Four converter chips in a battery backup module, each 6 x 6 x 1 mm and losing 8.2 W, must be cooled through two minutes of backup from 35 °C, with the sink under 90 °C even if the air stands still. With the datum on the board's top face, on the centreline, the chips are at 8 and 18.5 forward and ±12 across, under 1 mm gap pads 7 wide that work at 0.75; capacitors up to 2.5 high lie within 8 of the centreline except on a bare strip 6 wide, and chokes up to 10 high beyond 16. The room is 48 long, 58 wide and 31 high, but only 27 high beyond 24 on the right; air flows lengthwise, the board has 3.2 mm holes on the centreline at ±12 with 4 mm of material to clamp, and 50,000 are needed a year.

For two minutes the sink's job is mostly to store heat, so I want a solid base with fins on top. Every step runs lengthwise, which makes it one extruded section in 6063-T6, sawn to 45 mm.

A 6 mm foot stands on the bare strip. Beside it the underside lifts to 3 mm over the capacitors, drops to lands at 1.75 mm (chip plus squeezed pad), and rises to 11 mm over the chokes. The base is solid up to 14 mm.

Above it stand fifteen fins, 1.4 mm thick at 3.7 mm pitch, along the airflow. They reach 29.5 mm, but the outermost pair stops at 24.5 to pass under the low corner.

The piece weighs 91 g and stores 82 J/K. In still air 33 W x 120 s / 82 = 48 K, so it ends at 83 °C. Two M3 holes, threaded 8 mm deep, take 10 mm screws that reach 6 mm in.

The part in OpenSCAD (millimetres):

```openscad
// Heat sink.

$fn = 96;

STAGE_Y = 12;
STAGE_H = 1;
THERMAL_W = 7;
THERMAL_T = 1;
THERMAL_SQUEEZE = 0.25;
SINK_L = 45;
SINK_FOOT = 6;
SINK_BASE = 14;
SINK_GROOVE = 3;
SINK_WING = 11;
SINK_GAP = STAGE_H + THERMAL_T - THERMAL_SQUEEZE;  // room over capacitors, chokes and chips
FINS = 15;
FIN_T = 1.4;
FIN_PITCH = 3.7;
FIN_TOP = 29.5;
OUTER_FIN_TOP = 24.5;  // the outer fins clear the room's low corner
SINK_THREAD = 3;
SINK_TAP = 8;
SINK_TAP_DRILL = 2.5;
SINK_DRILL = 10;
SINK_SCREW_X = [-12, 12];

eps = 0.01;

// A row of fins on the base, centred on the middle.
module fins(count, pitch, top) {
    for (i = [0 : count - 1])
        translate([(i - (count - 1) / 2) * pitch - FIN_T / 2, SINK_BASE - eps])
            square([FIN_T, top - SINK_BASE + eps]);
}

// A foot along the middle, a land over each row of chips, wings over the chokes, and fins.
module sink_body() {
    inner = STAGE_Y - THERMAL_W / 2;
    outer = STAGE_Y + THERMAL_W / 2;
    edge = (FIN_PITCH * (FINS - 1) + FIN_T) / 2;
    half = [
        [SINK_FOOT / 2, 0], [SINK_FOOT / 2, SINK_GROOVE],
        [inner, SINK_GROOVE], [inner, SINK_GAP],
        [outer, SINK_GAP], [outer, SINK_WING],
        [edge, SINK_WING], [edge, SINK_BASE]
    ];

    rotate([90, 0, 90])
        linear_extrude(SINK_L, center = true) {
            polygon(concat(half, [for (i = [len(half) - 1 : -1 : 0]) [-half[i][0], half[i][1]]]));
            fins(FINS - 2, FIN_PITCH, FIN_TOP);
            fins(2, 2 * edge - FIN_T, OUTER_FIN_TOP);
        }
}

difference() {
    sink_body();
    for (x = SINK_SCREW_X)
        translate([x, 0, -eps]) {
            cylinder(d = SINK_THREAD, h = SINK_TAP + eps);
            cylinder(d = SINK_TAP_DRILL, h = SINK_DRILL + eps);
        }
}
```
